This is the upper half of a clamp that holds a crawler's pressure hull. Two clamps are used; the rear one also catches the stowed mast. Make both alike: 24 a year, for sea water.

Datum: hull axis.
- Hull: 190 across.
- Lower half: 20 wide along the hull. It ends 0.5 below the axis, with upright M5 threads 111 to each side and 4.5 off the middle of its width, away from the other clamp. The screws are drawn up to 2 N m.
- A flat tie, 2 thick, joins the two clamps along each side. Its M3 screw lies 111 out and 10 nearer the other clamp than the M5.
- Mast: its rest bar crosses the middle of the rear clamp's width. The bar's underside must stop 132 above the axis, on a rubber buffer 20 across and 25 high with a 10 long M6 stud. Allow 150 N downward.

Two newton metres on an M5 gives about 2 / (0.2 × 0.005) = 2 kN a side. Acting 9 outside the 7 thick band, it bends an 8.5 thick lug: 2,000 × 9 / (20 × 8.5² / 6) = 75 MPa. The band is weaker. Where the lug's fillet runs out, the screw pulls 13.2 outside the band's middle: 2,000 × 13.2 / (20 × 7² / 6) = 162 MPa, and 2,000 / (20 × 7) = 14 MPa of plain pull, so 176 MPa if the hull gives no support. 6061-T6 yields at about 240 MPa, so both hold.

The section is the same all along the hull's axis, so I mill it from 20 mm 6061-T6 plate. A casting pattern would not pay at 24 a year.

The strap stops 0.5 above the axis. That leaves 1 mm between the halves, so the screws grip the hull before the lugs meet. The lugs' 20 width has room for the M5 hole and the tie's M3 thread.

On top, a 28 wide pad rises to 107 above the axis. With the 25 buffer, that gives the 132 for the mast. There is 12 of metal under the pad's face for the 10 stud. Fillets of 3.2 blend lugs and pad into the band.

The part in build123d (millimetres):

```python
"""Hull strap. The hull's axis is z, and y is up; the face at z = 0 looks to the other clamp."""

import math
from build123d import *

CLEAR = {3: 3.4, 4: 4.5, 5: 5.5, 6: 6.6, 8: 9}
HULL_D = 190
CLAMP_T = 20
CLAMP_GAP = 0.5
CLAMP_R = 102
CLAMP_LUG = 117
CLAMP_SCREW_X = 111
STRAP_LUG = 9
STRAP_PAD = 107
STRAP_SCREW_Z = 14.5
TIE_SCREW_Z = 4.5
XP = (1, 0, 0)
YP = (0, 1, 0)
ZP = (0, 0, 1)
DOWN = (Align.CENTER, Align.CENTER, Align.MAX)


def on(point, way=ZP, turn=0):
    """A place whose z points that way; if that is square to the part's z, its y points along the part's z, before it is turned."""
    across = Vector(XP) if abs(way[2]) > 0.999 else Vector(ZP).cross(Vector(way))
    return Plane(point, across, way).location * Rot(0, 0, turn)


def outline(*points, plane=Plane.XY):
    """A closed outline; a third number rounds that corner."""
    flat = [p[:2] for p in points]
    area = sum(a[0] * b[1] - a[1] * b[0] for a, b in zip(flat, flat[1:] + flat[:1]))
    with BuildSketch(plane) as sketch:
        Polygon(*(flat if area > 0 else flat[::-1]), align=None)
        for x, y, r in (p for p in points if len(p) > 2):
            fillet(sketch.vertices().sort_by_distance((x, y, 0))[0], r)
    return sketch.sketch


def mirrored(*points):
    """The right half of an outline, and its left half."""
    return [*points, *[(-p[0], *p[1:]) for p in points[::-1] if p[0]]]


def drilled(d, depth, places):
    with Locations(*places):
        Cylinder(d / 2, depth, align=DOWN, mode=Mode.SUBTRACT)


def clamp_half(bore, outer, *blocks):
    """Half a ring above y = CLAMP_GAP, with lugs and pad blended into it."""
    with BuildSketch() as sketch:
        Circle(outer)
        for corners in blocks:
            add(outline(*corners))
        Circle(bore / 2, mode=Mode.SUBTRACT)
        with Locations((0, CLAMP_GAP)):
            Rectangle(400, 400, align=(Align.CENTER, Align.MAX), mode=Mode.SUBTRACT)
        fillet([v for v in sketch.vertices() if abs(math.hypot(v.X, v.Y) - outer) < 0.01], 3.2)
    return sketch.sketch


with BuildPart() as part:
    extrude(clamp_half(HULL_D, CLAMP_R, mirrored((CLAMP_LUG, 0), (CLAMP_LUG, STRAP_LUG, 1)), mirrored((14, 0), (14, STRAP_PAD, 1))), CLAMP_T)
    for d, z in ((CLEAR[5], STRAP_SCREW_Z), (3, TIE_SCREW_Z)):
        drilled(d, STRAP_LUG, [on((x, STRAP_LUG, z), YP) for x in (-CLAMP_SCREW_X, CLAMP_SCREW_X)])
    drilled(6, 14, [on((0, STRAP_PAD, CLAMP_T / 2), YP)])

result = part.part
```
